On a delivery robot the cargo box tilts on two metal cheeks. The left cheek needs a cover that keeps fingers out. Measure from the hinge axis (forward, up) and sideways from the robot's middle.

- The cheek's outer face is at 149. It has an M5 thread at (-27, 85) and a 6.3 mm hole at (-82, 103).
- The box's underside is at 131 up.
- The cheek dips into the chassis through an opening from -64 to 39 forward, whose side edge is at 181. The deck there is 32 up.
- The cover moves with the cheek, from -5 to 50 degrees; at 50 its front has swung down.
- The robot's side is at 190 and the cover should be flush with it.
- Rain and knocks from shoes. Forty a year.

Above its foot the cover keeps fingers off the cheek from outside, ahead and behind, but it cannot close the chassis opening. With the box down, 41 mm stay open ahead of its foot; at 50 degrees about 2 mm are left. That can pinch a finger, so the need is missed there. It is missed behind the foot too: at 50 degrees 65 mm are open and the foot's rear edge stands 25 mm above the deck, so a finger can reach in under it; as the box comes down this closes to 11 mm, and to 5 mm at -5 degrees. The deck's designer is therefore asked to move the opening's front and rear edges 10 mm away from the foot each, and to lay a soft pressure-sensing strip, 5 mm high, on the deck along both and along the side edge, which stops the tilt drive when pressed. The side edge needs it because the foot's front wall swings down 3 mm inside that edge, to 12 mm below the deck, and can catch a finger laid over it. The deck slopes down to the robot's side there, and the strip lies square on the slope. The cover itself stays 3 mm clear of the front strip and of the side one at 50 degrees, and 5 mm clear of the rear one at -5.

The rear strip does not save a finger under the foot: the top edge of the chassis's side plate lies there, 21 mm up, and the gap above it closes from 36 mm at 50 degrees to 13 mm with the box down, when 12 mm are still open over the strip, and to 9 mm at -5 degrees. The foot's own edge is too thin to carry a strip, so the side plate's designer is asked for another one, also 5 mm high, on the plate's top edge from the opening's rear edge forward to the hinge axis, wired to stop the drive too. To make room for it, the foot's underside rises 5 mm to the rear and stays nearly 3 mm clear of the strip. A level foot would come down to 4.6 mm above the plate at -5 degrees and press the strip itself. The strips stop the drive but keep no finger out, so the need stays missed at the opening.

The foot is only 44 mm long, so that it can swing in the opening, and widens upward to 247 mm under the box. At the foot the outer wall is at 178, 3 mm inside the opening. Above the deck it slopes out to 190, flush with the robot's side. Such a shape would need its own mould, so at forty a year it is printed in PA12 powder.

The walls are 2.5 mm. The inboard side, top and foot are open, so it slides on sideways over the cheek. It reaches in to 83. Two 15 mm bosses stand on the cheek. One has a 6 mm peg that stops it from turning, the other takes a single M5 screw, sunk in a 9.5 mm well.

The part in OpenSCAD (millimetres):

```openscad
/*
Left neck shroud, built as the right one and mirrored.

x runs to the right from the robot's middle, y forward and z up; the hinge axis is at y = 432, z = 277.
*/

$fn = 96;
eps = 0.01;

BOX_WALL = 2.5;
CHEEK_X = 137;
CHEEK_T = 12;
NECK_SIDE = [[386, 311], [430, 306], [430, 326], [434, 349], [475, 408], [228, 408]];  // the foot rises to the rear, clear of the sensing strip on the side plate
NECK_INNER = 83;
NECK_FOOT_X = 178;
NECK_X = 190;
NECK_SCREW = [405, 362];
NECK_WELL_D = 9.5;
NECK_WELL = 5.5;
NECK_PEG = [350, 380];
PEG_D = 6;
PEG_L = 6;
PEG_CHAMFER = 1;
BOSS_D = 15;
BOX_FRONT = 540;
ROOF_Z = 807;
CLEAR_5 = 5.5;  // ISO 273 medium

cheek = CHEEK_X + CHEEK_T;

// Unit normal to the left of the line from a to b.
function normal(a, b) = [a[1] - b[1], b[0] - a[0]] / norm(b - a);

// Corners of a counterclockwise convex outline, moved inwards.
function inset_corners(p, amount) = [
    for (i = [0 : len(p) - 1])
        let (
            n = len(p),
            before = normal(p[(i + n - 1) % n], p[i]),
            after = normal(p[i], p[(i + 1) % n])
        )
        p[i] + amount * (before + after) / (1 + before * after)
];

// Extrudes a side view (y, z) from x0 to x1.
module across(x0, x1) {
    translate([x0, 0, 0])
        rotate([90, 0, 90])
            linear_extrude(x1 - x0)
                children();
}

// Extrudes a rear view (x, z) from y0 to y1.
module along(y0, y1) {
    translate([0, y1, 0])
        rotate([90, 0, 0])
            linear_extrude(y1 - y0)
                children();
}

// A cylinder along x, with its axis through spot (y, z).
module boss(d, spot, x0, x1) {
    translate([x0, spot[0], spot[1]])
        rotate([0, 90, 0])
            cylinder(d = d, h = x1 - x0);
}

module rear_view() {
    ankle = NECK_SIDE[2][1];
    knee = NECK_SIDE[3][1];
    polygon([
        [0, 0], [NECK_FOOT_X, 0], [NECK_FOOT_X, ankle],
        [NECK_X, knee], [NECK_X, ROOF_Z], [0, ROOF_Z]
    ]);
}

module neck_body() {
    intersection() {
        across(NECK_INNER, NECK_X) polygon(NECK_SIDE);
        along(0, BOX_FRONT) rear_view();
    }
}

// the room is open above and below
module neck_room() {
    c = inset_corners(NECK_SIDE, BOX_WALL);
    down = -(BOX_WALL + eps) * normal(NECK_SIDE[0], NECK_SIDE[1]);
    up = [0, BOX_WALL + eps];
    intersection() {
        across(NECK_INNER - eps, NECK_X)
            polygon([
                c[0], c[0] + down, c[1] + down, c[1],
                c[2], c[3],
                c[4], c[4] + up, c[5] + up, c[5]
            ]);
        along(0, BOX_FRONT) offset(delta = -BOX_WALL) rear_view();
    }
}

module peg() {
    r = PEG_D / 2;
    translate([cheek, NECK_PEG[0], NECK_PEG[1]])
        rotate([0, -90, 0])
            rotate_extrude()
                polygon([
                    [0, -1], [r, -1], [r, PEG_L - PEG_CHAMFER],
                    [r - PEG_CHAMFER, PEG_L], [0, PEG_L]
                ]);
}

module right_neck_shroud() {
    difference() {
        union() {
            difference() {
                neck_body();
                neck_room();
            }
            for (spot = [NECK_SCREW, NECK_PEG])
                boss(BOSS_D, spot, cheek, NECK_X - 1);
            peg();
        }
        boss(CLEAR_5, NECK_SCREW, cheek - eps, NECK_X + eps);
        boss(NECK_WELL_D, NECK_SCREW, NECK_X - NECK_WELL, NECK_X + eps);
    }
}

mirror([1, 0, 0]) right_neck_shroud();
```
